An electrical box has a large window in its front wall, where a beam and a toothed belt pass through. Behind that window we need something that keeps hands and loose objects out, and stops the air of two fans just above from escaping there.

Measure x from the beam's rail face, y back from the wall's inner face, z up from the floor plate. The window spans x -64 to 70 and z 0 to 134. The beam fills x -60 to 0 up to z 120. Two ribs run along its rail face and stand out to x 3, at z 20.5 to 23.5 and z 96.5 to 99.5. The belt runs in front of the rail face, out to x 11.8, between z 36.5 and 51.5. The fans begin at z 150. The floor has M4 threads at x 20 and 55, y 39.5.

The box's hood, with this front wall, is lowered from above after your part is in place. There is no load beyond a push by hand. 400 a year.

The hood comes down last, so the part can't hang on the wall. It stands on the floor as a shallow pocket just behind the window: 1.5 mm DC01, laser cut, folded and painted.

The pocket's back wall lies 28.5 mm behind the front wall. A side and a roof fold forward from it and stop 1.5 mm short of the wall, so the hood slides past. Both lie 2 mm outside the window's edges, and the roof ends 12.5 mm below the fans.

At the pocket's other end a tab folds forward too, 27 mm deep, from z 122 to 132. Without it, a gap 14 mm high over the beam leads round the back wall into the box, enough for a finger or a loose nut. The tab stands over the beam's edge, at x -60. At x -66, outside the window like the side, it would leave a slit of 6 mm beside the beam, and an M5 nut is only 4.7 mm thick. Between tab and window edge 2.5 mm stay open. Lower down, beside the beam, the window itself leaves 4 mm: no finger passes there, but flat things thinner than that still can.

An M5 nut still gets into the box in three other places. The belt is 3.5 mm thick with its teeth, so 8.3 mm stay open between it and the beam. The side ends 5.5 mm above the floor, and its upper corner leaves 5.7 mm to the roof. Before the part is made, the side's flange must run from z 2 to 134, which leaves 2 and 4.5 mm. The gap between belt and beam stays, because the baffle slides off the belt there.

The back wall is cut close round what passes through: 4 mm from the rail face, which leaves 1 mm to its ribs, 2 mm above the beam and 4 mm round the belt. The belt's cut-out is open toward the beam, so the baffle can be slid sideways off the belt and lifted out without opening it.

A 20 mm foot folds backwards onto the floor, with two 4.5 mm holes. There a hex key reaches the screws from above while the hood is off.

CAD program (build123d, mm):

```python
"""Baffle. A pocket behind the hood's window; it lies close round the crosswise beam and its belt.

The beam's rail face lies at x = 85 here, the front wall's inner face at y = -43.5, and the floor plate at z = 0.
"""

from build123d import *

X, Y, Z = Vector(1, 0, 0), Vector(0, 1, 0), Vector(0, 0, 1)
CUT = Mode.SUBTRACT


def grid(first, second):
    return [(u, v) for u in first for v in second]


def both(size, middle=0):
    return (middle - size, middle + size)


CLEAR = {3: 3.4, 4: 4.5, 5: 5.5, 6: 6.6, 8: 9, 10: 11, 12: 13.5}
BELT_BACK = 1.5
NARROW_BELT = 15
PULLEY_OD = 46.6
HOOD_T = 1.5
WINDOW_X = (21, 155)
WINDOW_H = 134
BAFFLE_Y, BAFFLE_GAP, BAFFLE_FOOT, BAFFLE_SCREWS = (-42, -15), 4, 20, grid((105, 140), (-4,))  # shuts the window behind the hood's front
CROSS_W = 60
CROSS_H = 120
CROSS_FACE = 85
LOOP_X = -13
LOOP_Z = -16


def facing(at, way, x_way=None):
    """A place whose z points along way."""
    way = Vector(way)
    return Location(Plane(Vector(at), x_way or (Y if abs(way.X) > 0.9 else X), way))


def on(axis, level, spots):
    """Spots on the plane across an axis: (y, z) for X, (x, z) for Y, (x, y) for Z."""
    return [Vector(level, u, v) if abs(axis.X) else Vector(u, level, v) if abs(axis.Y) else Vector(u, v, level) for u, v in spots]


def rod(d, way, level, spots, length, mode=Mode.ADD):
    """Cylinders that start at that level and run along way."""
    with Locations(*[facing(at, way) for at in on(way, level, spots)]):
        Cylinder(d / 2, length, align=(Align.CENTER, Align.CENTER, Align.MIN), mode=mode)


def drill(d, way, level, spots, depth):
    rod(d, way, level, spots, depth, CUT)


def outline(corners):
    """A sketch through corners (u, v), or (u, v, radius) where they are rounded."""
    if sum(a[0] * b[1] - b[0] * a[1] for a, b in zip(corners, [*corners[1:], corners[0]])) < 0:
        corners = corners[::-1]
    with BuildSketch() as sketch:
        Polygon(*[corner[:2] for corner in corners], align=None)
        for corner in corners:
            if len(corner) > 2 and corner[2]:
                fillet(sketch.vertices().sort_by_distance(corner[:2])[0], corner[2])
    return sketch.sketch


def prism(axis, shape, span, mode=Mode.ADD):
    """Extrudes corners or a sketch along an axis, over span."""
    plane = Plane.YZ.offset(span[0]) if axis.X else Plane.XZ.offset(-span[0]) if axis.Y else Plane.XY.offset(span[0])
    extrude(plane * (outline(shape) if isinstance(shape, list) else shape), amount=span[1] - span[0], dir=axis, mode=mode)


def folded(line, thick, radius=None):
    """The section of a bent sheet: its metal lies to the left of the line."""
    radius, ways = radius or thick, [(Vector(b) - Vector(a)).normalized() for a, b in zip(line, line[1:])]
    near, far = [], []
    for point, before, after in zip(line, [ways[0], *ways], [*ways, ways[-1]]):
        turn, out = before.cross(after).Z, Vector(point) + Z.cross(before + after) * (thick / (1 + before.dot(after)))
        near.append((*point, 0 if abs(turn) < 1e-6 else radius + thick * (turn > 0)))
        far.append((out.X, out.Y, 0 if abs(turn) < 1e-6 else radius + thick * (turn < 0)))
    return near + far[::-1]


(front, back), inner, end, side, roof, relief = BAFFLE_Y, CROSS_FACE + BAFFLE_GAP, CROSS_FACE - CROSS_W, WINDOW_X[1] + 2, WINDOW_H + 2, 2 * HOOD_T + 0.5
(under, over), belt = both(NARROW_BELT / 2 + BAFFLE_GAP, CROSS_H / 2 + LOOP_Z), CROSS_FACE + LOOP_X + PULLEY_OD / 2 + BELT_BACK + BAFFLE_GAP
with BuildPart() as baffle:
    prism(Y, [(inner, relief), (side - 2, relief), (side - 2, roof - 2), (end + 2, roof - 2), (end + 2, CROSS_H + 2), (inner, CROSS_H + 2), (inner, over), (belt, over), (belt, under), (inner, under)], (back, back + HOOD_T))
    prism(X, folded([(back, 10), (back, 0), (back + BAFFLE_FOOT, 0)], HOOD_T), (inner, side - 4))
    prism(X, folded([(front, roof), (back, roof), (back, roof - 10)], HOOD_T), (end + 2, side - 4))
    prism(Z, folded([(side - 10, back), (side, back), (side, front)], HOOD_T), (relief + 2, roof - 4))
    prism(Z, folded([(end, front), (end, back), (end + 10, back)], HOOD_T), (CROSS_H + 2, roof - 4))  # shuts the pocket's end over the beam
    drill(CLEAR[4], Z, 0, BAFFLE_SCREWS, HOOD_T)

result = baffle.part
```
